The electronics hub of a crop-spraying drone needs an upper cover against rain, spray and sun, removable in the field; 120 are needed a year. Taking the top face of the hub's upper plate (218 x 278 mm) as z = 0, four M4 posts end at z = 30, at x = ±30, y = -64 and x = ±20, y = 64. The lower cover's rim lies at z = -25.25, a 230 x 290 mm octagon with 60 mm corner cuts, and a sponge seal fills the 2.5 mm above it; four arms leave at 45° through 35 mm grommets centred at z = -24, and an antenna foot sits outside the right wall on two 2.9 mm screws at y = ±9, z = -11, with its lead at y = 0, z = -15.

The cover carries little load but sits in sun and chemicals all season, so I choose ASA, which weathers well. One large thin shell at 120 a year suits vacuum forming over a single raised tool.

Forming wants leaning walls and round edges. The sides lean about 6°, a shallow roof runs up to a flat top, and all formed edges have a 7 mm outer radius. The edges between the flat facets stiffen the 1.5 mm wall.

The rim is trimmed flat at z = -22.75, which leaves 2.5 mm for the seal. Four 35 mm notches fit the arm grommets.

The flat top rests on the posts, with a 4.5 mm hole over each. Because the post pattern is wider at one end, the cover fits one way only, and the antenna's compass can't end up reversed. Two 3.4 mm holes and one of 5 mm in the right wall serve the antenna foot and its lead.

The model, in CadQuery:

```python
"""Canopy. The top face of the hub's upper plate lies at z = 514 here."""

import cadquery as cq

CLEAR = {3: 3.4, 4: 4.5, 5: 5.5}
ARM_Z = 490
ARM_ANGLES = (45, 135, 225, 315)
CLAMP_R = 101
COVER_R, COVER_WALL, COVER_GAP = 7, 1.5, 2.5
CANOPY = ((483, 108.7, -138.7, 138.7, 56), (514, 105.6, -135.6, 135.6, 54), (538.5, 50, -78, 78, 22))
CANOPY_TOP = CANOPY[-1][0] + COVER_R
ARM_NOTCH = 35
CANOPY_POSTS = [(sx * x, y) for sx in (-1, 1) for x, y in ((30, -64), (20, 64))]  # the canopy carries the compass and fits one way only
MAST_SCREWS, MAST_LEAD_Z = [(-9, 503), (9, 503)], 499

NORTH = (0, 1, 0)


def on_wall(levels, side, y, z):
    """A place on the outside of a cover's left (-1) or right (1) wall, z pointing out of it."""
    (z0, x0, *_), (z1, x1, *_) = levels[:2]
    normal = cq.Vector(side * (z1 - z0), 0, x0 - x1).normalized()
    core_z = z - COVER_R * normal.z
    x = side * (x0 + (x1 - x0) * (core_z - z0) / (z1 - z0)) + COVER_R * normal.x
    return cq.Plane(origin=(x, y, z), xDir=NORTH, normal=normal)


MAST_HOLES = [on_wall(CANOPY, 1, y, z) for y, z in MAST_SCREWS]
MAST_LEAD = on_wall(CANOPY, 1, 0, MAST_LEAD_Z)


def octagon(half_x, y0, y1, cut):
    right = [(half_x - cut, y0), (half_x, y0 + cut), (half_x, y1 - cut), (half_x - cut, y1)]
    return right + [(-x, y) for x, y in reversed(right)]


def faceted(levels, radius):
    """A body with flat facets through octagonal levels, grown by radius so that all its edges are round."""
    rings = [[(x, y, z) for x, y in octagon(*sizes)] for z, *sizes in levels]
    sides = [(low[k - 1], low[k], high[k], high[k - 1]) for low, high in zip(rings, rings[1:]) for k in range(8)]
    faces = [
        cq.Face.makeFromWires(cq.Wire.makePolygon(corners, close=True))
        for corners in (rings[0][::-1], *sides, rings[-1])
    ]
    core = cq.Workplane(obj=cq.Solid.makeSolid(cq.Shell.makeShell(faces)))
    return core.shell(radius, kind="arc").union(core)


def cover_skin(levels):
    outside, inside = faceted(levels, COVER_R), faceted(levels, COVER_R - COVER_WALL)
    below = cq.Workplane("XY", origin=(0, 0, ARM_Z + COVER_GAP / 2)).rect(400, 400).extrude(-30)
    return outside.cut(inside).cut(below)


canopy = cover_skin(CANOPY)

notch = cq.Workplane("YZ", origin=(CLAMP_R, 0, ARM_Z)).circle(ARM_NOTCH / 2).extrude(60)
for angle in ARM_ANGLES:
    canopy = canopy.cut(notch.rotate((0, 0, 0), (0, 0, 1), angle))

canopy = canopy.cut(
    cq.Workplane("XY", origin=(0, 0, CANOPY_TOP)).pushPoints(CANOPY_POSTS).circle(CLEAR[4] / 2).extrude(-3)
)

for place, d in [(p, CLEAR[3]) for p in MAST_HOLES] + [(MAST_LEAD, 5)]:
    canopy = canopy.cut(cq.Workplane(place).circle(d / 2).extrude(-3))

result = canopy
```
